- Backbone of a robot's cable link, which swings beside the load-carrying link and bears only cables: about 2 kg in all.
- Datum: lower pivot; z toward the upper pivot, 250 away.
- Each pivot is a fixed sleeve with a bearing 30 × 42 × 7, slid on from the outer side. The load-carrying link sets the pivots' distance, which may differ slightly.
- A shell covers the outer side. Its recess is 8 deep, with end radii of 61.5 and 48.5 round the pivots.
- The shell's four M3 screws enter the edge 3.5 from the outer face: at the bottom, the top, and twice at the rear, square to the edge from z 80 and 170 on the middle line.
- Three cable clamps stand on the outer face at z 62, 100 and 188, each with two M4, 35 apart across the link.
- Two M4 earth terminals need bare metal.
- 1,000 a year.

If both pivots were tight, this light link would fight the strong one over every hundredth of a millimetre. So only the lower bearing is pressed in. The upper one lies in a slot that is 1 mm longer than the bearing and points along the link, which gives ±0.5 mm of float. Two washers, on M3 threads beside it, keep it in.

The plate is 8 mm thick 6061, to fill the shell's recess. It is laser-cut, then both bearing places are milled in one set-up so that they stay square and in line. About 1 mm of metal remains under each bearing as a shoulder, with a Ø38 hole for the sleeve and cables.

The outline stands 0.3 mm inside the shell's recess. Eight millimetres also leaves metal on both sides of the M3 threads in the edge. Two Ø14 spots are skimmed 0.3 mm deep and kept free of paint for the earth terminals.

CAD program (CadQuery, mm):

```python
"""Spine. The origin is the lower pivot, on the outer face. Here y runs to the upper pivot (the brief's z), x to the front, and z through the plate to its inner face.
CABLE_LINK_IN and SHELL_SCREW_Y are distances from the robot's middle plane."""

import math
import cadquery as cq

ARM_LENGTH = 250
LEAD_IN = 0.5
SLIP = 0.04
TIGHT = 0.02
PITCH = {3: 0.5, 4: 0.7, 5: 0.8, 6: 1, 8: 1.25, 10: 1.5}
EARTH_FACE = 14
SPINE_SKIM = 0.3
BEARING_6806 = (30, 42, 7)
LINK_LOW_R = 65
LINK_HIGH_R = 52
CABLE_LINK_IN = 108
SHELL_WALL, SPINE_THICK, SPINE_PLAY, SPINE_FLOAT, SPINE_EARTHS, RETAINER_SPAN = 4, 8, 0.3, 0.5, [(-28, 156), (28, 130)], 51
SHELL_SCREWS, SHELL_SCREW_Y = (80, 170), 112.5  # two in the rear edge, and one in each end
CLAMP_SPAN = 35
CLAMP_AT = (62, 188, 100)

J3_AT = (0, ARM_LENGTH)
SPINE_OUT = CABLE_LINK_IN + SPINE_THICK


def link_half(z):
    return LINK_LOW_R + (LINK_HIGH_R - LINK_LOW_R) * z / ARM_LENGTH


LINK_FLANK = 180 - math.degrees(math.asin((LINK_LOW_R - LINK_HIGH_R) / ARM_LENGTH))
SHELL_RAYS = [(0, -90), *[(z, LINK_FLANK) for z in SHELL_SCREWS], (ARM_LENGTH, 90)]  # each screw lies on a ray from the link's middle line: its z there, and its angle

CLAMP_THREADS = [(side * CLAMP_SPAN / 2, z) for z in CLAMP_AT for side in (1, -1)]
PIVOTS = [(0, 0), J3_AT]
SPINE_EDGE = SHELL_WALL - 0.5 + SPINE_PLAY
RETAINER_SPOTS = [(side * RETAINER_SPAN / 2, ARM_LENGTH) for side in (1, -1)]


def shell_thread(z, angle, d=3, depth=8):
    """A tapped hole into the edge, with its tapping drill's point below the thread."""
    mouth = link_half(z) - SPINE_EDGE
    floor = mouth - depth
    core = (d - PITCH[d]) / 2
    deep = floor - 1.6 * PITCH[d]
    return (
        cq.Workplane("XY")
        .polyline([
            (mouth + 0.01, 0),
            (mouth + 0.01, d / 2),
            (floor, d / 2),
            (floor, core),
            (deep, core),
            (deep - core * math.tan(math.radians(20)), 0),
        ])
        .close()
        .revolve(360, (0, 0, 0), (1, 0, 0))
        .rotate((0, 0, 0), (0, 0, 1), angle)
        .translate((0, z, SPINE_OUT - SHELL_SCREW_Y))
    )


# plate, with its through holes
low_r, high_r = LINK_LOW_R - SPINE_EDGE, LINK_HIGH_R - SPINE_EDGE
rise = (low_r - high_r) / ARM_LENGTH
run = math.sqrt(1 - rise**2)
spine = (
    cq.Workplane("XY")
    .moveTo(-low_r * run, low_r * rise)
    .threePointArc((0, -low_r), (low_r * run, low_r * rise))
    .lineTo(high_r * run, ARM_LENGTH + high_r * rise)
    .threePointArc((0, ARM_LENGTH + high_r), (-high_r * run, ARM_LENGTH + high_r * rise))
    .close()
    .pushPoints(PIVOTS).circle((BEARING_6806[1] - 4) / 2)
    .pushPoints(RETAINER_SPOTS).circle(3 / 2)
    .pushPoints(CLAMP_THREADS + SPINE_EARTHS).circle(4 / 2)
    .extrude(SPINE_THICK)
)

# bearing seat
seat_r = (BEARING_6806[1] - TIGHT) / 2
spine = spine.cut(
    cq.Workplane("XZ")
    .polyline([(0, 0), (seat_r + LEAD_IN, 0), (seat_r, LEAD_IN), (seat_r, BEARING_6806[2]), (0, BEARING_6806[2])])
    .close()
    .revolve(360, (0, 0, 0), (0, 1, 0))
)

# bearing slot
spine = spine.cut(
    cq.Workplane("XY")
    .pushPoints([J3_AT])
    .slot2D(BEARING_6806[1] + SLIP + 2 * SPINE_FLOAT, BEARING_6806[1] + SLIP, 90)
    .extrude(BEARING_6806[2] + 0.05)
)

# earth faces
spine = spine.cut(cq.Workplane("XY").pushPoints(SPINE_EARTHS).circle(EARTH_FACE / 2).extrude(SPINE_SKIM))

# shell threads
for z, angle in SHELL_RAYS:
    spine = spine.cut(shell_thread(z, angle))

result = spine
```
